Grit and splinters on the rails damage the soft treads of our pallet vehicle. Ahead of the front wheels and behind the rear ones, something has to push them off the running face before the wheel gets there.

The running face is 95 wide and 195 above the floor. Over it, the vehicle offers a flat upright steel face from 210 to 230, with two M6 threads at 220, each 25 from the rail's middle. A clamping strip goes on the outside. Spacer sleeves on the screws, 10 across and 5 long, set the distance from strip to face.

The vehicle runs at up to 2 m/s, round the clock, indoors. It must not be braked or damaged if the piece meets something fixed. Make 400 a year.

The piece should give way when it hits something fixed, so it is a plain blade of NBR rubber. It is as wide as the running face, 95, and hangs from 230 down to 196. The 1 mm left over the rail holds for new treads that bear no weight, and anything thicker than the gap is pushed along or off. With 2000 kg on the vehicle, each wheel bears about 7.8 kN and its tread flattens by about 1 mm; treads also wear. The blade then brushes the rail until its edge has worn to suit, so new wheels get new blades.

The sheet is 6 thick and the sleeves are 5 long, so the clamp squeezes it by 1 mm and no more, however hard the screws are driven. The two holes are 10.4, which lets the sleeves through the rubber.

The corners have a radius of 2. With a flat outline and two holes, the blade is cut by laser from sheet and needs no mould. It is the same on both faces, so either may go outward.

The model, in FreeCAD:

```python
"""Rail wiper. Origin between its screws, 220 above the floor, on the face that lies on the steel; y points up, z outward."""

import FreeCAD as App
import Part
from FreeCAD import Vector

RAIL_W = 95
RAIL_TOP = 195
CARRIER_T = 20
CARRIER_Z = 210
WIPER_T, WIPER_SCREW_X, WIPER_SLEEVE = 6, 25, (10, 6.4, 5)  # the sleeves limit the squeeze of the rubber
Z = Vector(0, 0, 1)
BOTH = (-1, 1)


def holes(d, depth, way, points):
    """Round holes that enter at the points and run along way."""
    return [Part.makeCylinder(d / 2, depth, Vector(*p), way) for p in points]


height = CARRIER_Z + CARRIER_T - RAIL_TOP - 1
wiper = Part.makeBox(RAIL_W, height, WIPER_T, Vector(-RAIL_W / 2, CARRIER_T / 2 - height, 0))
corners = [e for e in wiper.Edges if abs(e.CenterOfMass.z - WIPER_T / 2) < 1e-6]
wiper = wiper.makeFillet(2, corners)
wiper = wiper.cut(holes(WIPER_SLEEVE[0] + 0.4, WIPER_T, Z, [(s * WIPER_SCREW_X, 0, 0) for s in BOTH]))

result = wiper
Part.show(result)
```
